- First gear on the small motors that drive a floor robot's wheels and side brushes.
- Shaft: 2 mm across, with a flat 0.7 mm from its centre; it ends 6 mm from the motor's mounting face, the datum.
- The motor's boss ends at 1.6 mm.
- Mating gear: nylon, module 0.5, 45 teeth, profile shift −0.4, 20° pressure angle. It lies from 2.2 to 4.6 mm, at 13.75 mm centre distance, and the ratio is 4.5 to 1.
- The motor goes in with the pinion already fitted, through a 6.6 mm hole.
- Torque: 10 mN m at worst; speed up to 6,500 rpm.
- Closed gear case, little or no grease.
- 400,000 a year.

The ratio of 4.5 to a 45-tooth wheel fixes ten teeth. Ten unshifted teeth would be undercut at the root, so I shift the profile by +0.4, which also suits the wheel's −0.4 and the centre distance. The tips then measure 6.35 mm and pass the 6.6 mm hole.

Acetal runs well on the nylon wheel and moulds accurately at this size. The worst tooth force is 10/2.5 = 4 N. Over 2.4 mm of face, with a form factor of 0.3, that is 4/(2.4 × 0.5 × 0.3) = 11 MPa.

The bore is 0.05 mm under the shaft's size and has the same flat, so the press holds the pinion in place and the flat takes the torque. About 1.1 mm of plastic remains between bore and tooth root. A cone at the mouth leads the shaft in.

The pinion runs from 2.1 to 4.9 mm, so it covers the wheel's whole face.

The part in CadQuery (millimetres):

```python
"""Motor pinion."""

from math import acos, cos, degrees, radians, sin, sqrt, tan
import cadquery as cq


def polar(r, angle):
    return r * cos(radians(angle)), r * sin(radians(angle))


MOTOR_PINION = (0.5, 10, 0.4)
LAYER_A = (2.2, 4.6)
LAYER_B = (5, 8)


def teeth(gear, z0, z1):
    """Involute teeth of 20 degrees, with a backlash of 0.16 module to the pair; one tooth points along +x."""
    module, count, shift = gear
    pitch, pressure = module * count / 2, radians(20)
    base, root, tip = pitch * cos(pressure), pitch - module * (1.25 - shift), pitch + module * (0.95 + shift)
    involute = lambda a: tan(a) - a
    half = lambda r: degrees((radians(90) + 2 * shift * tan(pressure) - 0.08) / count + involute(pressure) - involute(acos(base / r)))
    low = max(base, root)
    mid = (low + tip) / 2
    outline = cq.Workplane("XY", origin=(0, 0, z0)).moveTo(*polar(root, -half(low)))
    for k in range(count):
        a = 360 * k / count
        if k:
            outline = outline.lineTo(*polar(root, a - half(low)))
        outline = (
            outline.lineTo(*polar(low, a - half(low)))
            .threePointArc(polar(mid, a - half(mid)), polar(tip, a - half(tip)))
            .lineTo(*polar(tip, a + half(tip)))
            .threePointArc(polar(mid, a + half(mid)), polar(low, a + half(low)))
            .lineTo(*polar(root, a + half(low)))
        )
    return outline.close().extrude(z1 - z0)


def keyed_bore(d, z0, z1):
    """A pinion's bore, pressed on a flatted shaft of d."""
    r = (d - 0.05) / 2
    flat = 0.35 * (d - 0.05)
    y = sqrt(r**2 - flat**2)
    bore = (
        cq.Workplane("XY", origin=(0, 0, z0))
        .moveTo(flat, -y)
        .lineTo(flat, y)
        .threePointArc((-r, 0), (flat, -y))
        .close()
        .extrude(z1 - z0)
    )
    lead_in = (
        cq.Workplane("XZ")
        .polyline([(0, z0), (d / 2 + 0.15, z0), (0.3 * d, z0 + 0.2 * d + 0.15), (0, z0 + 0.2 * d + 0.15)])
        .close()
        .revolve(360, (0, 0, 0), (0, 1, 0))
    )
    return bore, lead_in


bore, lead_in = keyed_bore(2, LAYER_A[0] - 0.1, LAYER_B[1])
pinion = teeth(MOTOR_PINION, LAYER_A[0] - 0.1, LAYER_A[1] + 0.3).cut(bore).cut(lead_in)

result = pinion
```
